Design the middle of a small robot's chassis. Origin: floor level, midway between the axles; x forward.

- Two carriers for the axles, 218 wide and as high as the box, are welded to its ends at x ±228. Each axle, at x ±285, bears 485 N, and five times that in a shock. Cables pass into both carriers.
- A deck lies on top at height 350, with M5 screws into the box at x ±60 and ±180, y ±220, and into the carriers at x ±254 and ±304, y ±126.
- A battery, 300 × 170 × 125, goes in from below on a hatch held by M5 screws at x 0 and ±150, y ±108.
- Two motor drivers, 150 × 97 and 31 deep, shed their heat into the wall that they stand on, one on each side. Each has four M4 fixings, 138 × 70 apart, centred at height 270.
- Road spray from below. Underside no lower than 180. 20 a year.

The brief asks for a stiff, closed tray that also cools the drivers. Sheet aluminium does both: 3 mm 5052-H32, laser cut, folded, welded at the corners and powder coated after welding.

The box is 456 × 400 and stands from 195 to 350. With all the load in the middle, the bending moment is 485 N × 285 mm = 138 N m. The two side walls alone have 2 × 3 × 155²/6 = 24,000 mm³, so 6 MPa, or 29 in a shock.

The ends need the deck. The carriers meet the end walls 91 mm inside the side walls, with a moment of 485 N × 57 mm = 28 N m, which over the height of 155 puts 178 N on the top edge. Alone, the end wall's strip above its window, 33 × 3, would see 89 N × 91 mm / 50 mm³ = 160 MPa, and five times that in a shock, which is too much. The deck, screwed to carriers and box, takes this force in its own plane, so the robot must not be driven or loaded without it.

The side walls end in 32 mm outward flanges with eight holes for clinch nuts under the deck. The floor opening, 316 × 186, passes the battery with 8 to spare on every side, and six more clinch nuts take the hatch. A 180 × 90 window in each end wall lets the cables through. Each side wall has four holes for press-in driver studs.

CAD program (CadQuery, mm):

```python
"""Chassis box."""

import cadquery as cq

CLINCH_HOLE = {4: 5.4, 5: 6.4}
FLOOR_Z = 195
DECK_Z = 350
PLATE = 3
BOX_X, BOX_Y, BOX_FLANGE, WELD_GAP = 228, 200, 32, 0.3
BOX_SCREWS = [(x, y) for x in (-180, -60, 60, 180) for y in (-BOX_Y - 20, BOX_Y + 20)]
BOX_WINDOW, BOX_WINDOW_Z = (180, 90), 272
HATCH_OPENING = (316, 186)
HATCH_SCREWS = [(x, y) for x in (-150, 0, 150) for y in (-108, 108)]
DRIVER_Z, DRIVER_STUDS = 270, [(x, z) for x in (-69, 69) for z in (-35, 35)]


def channel(plane, half_section, half_length):
    """A symmetrical section with square corners, extruded to both sides of a plane."""
    points = half_section + [(-a, z) for a, z in half_section[::-1]]
    return cq.Workplane(plane).polyline(points).close().extrude(half_length, both=True)


def holes(plane, origin, spots, d, depth):
    """Cutters for round holes through a plane, depth to each side of it."""
    return cq.Workplane(plane, origin=origin).pushPoints(spots).circle(d / 2).extrude(depth, both=True)


def at_bend(edge):
    """Whether an edge lies at the side wall, not at the rim of its flange."""
    return abs(edge.Center().y) < BOX_Y + PLATE


def tray(t):
    """Four walls folded up from the chassis floor, which meet corner to corner."""
    relief = 2 * t + 1  # corners and reliefs are welded shut; the beads are left out
    floor = cq.Workplane("XY", origin=(0, 0, FLOOR_Z))

    side_section = [
        (BOX_Y, FLOOR_Z),
        (BOX_Y, DECK_Z - t),
        (BOX_Y + BOX_FLANGE, DECK_Z - t),
        (BOX_Y + BOX_FLANGE, DECK_Z),
        (BOX_Y - t, DECK_Z),
        (BOX_Y - t, FLOOR_Z + t),
    ]
    sides = (
        channel("YZ", side_section, BOX_X - t - WELD_GAP)
        .faces("<Z").edges("|X").fillet(2 * t)
        .faces("+Z").faces("<Z").edges("|X").fillet(t)
        .faces(">Z").edges("|X").filter(at_bend).fillet(2 * t)
        .faces("-Z").faces(">Z").edges("|X").filter(at_bend).fillet(t)
        .cut(floor.pushPoints([(-BOX_X, 0), (BOX_X, 0)]).rect(2 * relief, 4 * BOX_Y).extrude(relief))
    )

    end_section = [
        (BOX_X, FLOOR_Z),
        (BOX_X, DECK_Z),
        (BOX_X - t, DECK_Z),
        (BOX_X - t, FLOOR_Z + t),
    ]
    ends = (
        channel("XZ", end_section, BOX_Y - t - WELD_GAP)
        .faces("<Z").edges("|Y").fillet(2 * t)
        .faces("+Z").faces("<Z").edges("|Y").fillet(t)
        .cut(
            cq.Workplane("XY", origin=(0, 0, FLOOR_Z))
            .pushPoints([(0, -BOX_Y), (0, BOX_Y)])
            .rect(4 * BOX_X, 2 * relief)
            .extrude(relief)
        )
    )
    return sides.union(ends)


t, top = PLATE, DECK_Z
hatch = (
    cq.Workplane("XY", origin=(0, 0, FLOOR_Z))
    .rect(*HATCH_OPENING)
    .extrude(t)
    .edges("|Z")
    .fillet(8)
)
window = (
    cq.Workplane("YZ", origin=(0, 0, BOX_WINDOW_Z))
    .rect(*BOX_WINDOW)
    .extrude(BOX_X, both=True)
    .edges("|X")
    .fillet(15)
)

result = (
    tray(t)
    .cut(hatch)
    .cut(window)
    .cut(holes("XY", (0, 0, FLOOR_Z), HATCH_SCREWS, CLINCH_HOLE[5], t))
    .cut(holes("XY", (0, 0, top), BOX_SCREWS, CLINCH_HOLE[5], t))
    .cut(holes("XZ", (0, 0, DRIVER_Z), DRIVER_STUDS, 4, BOX_Y))
)
```
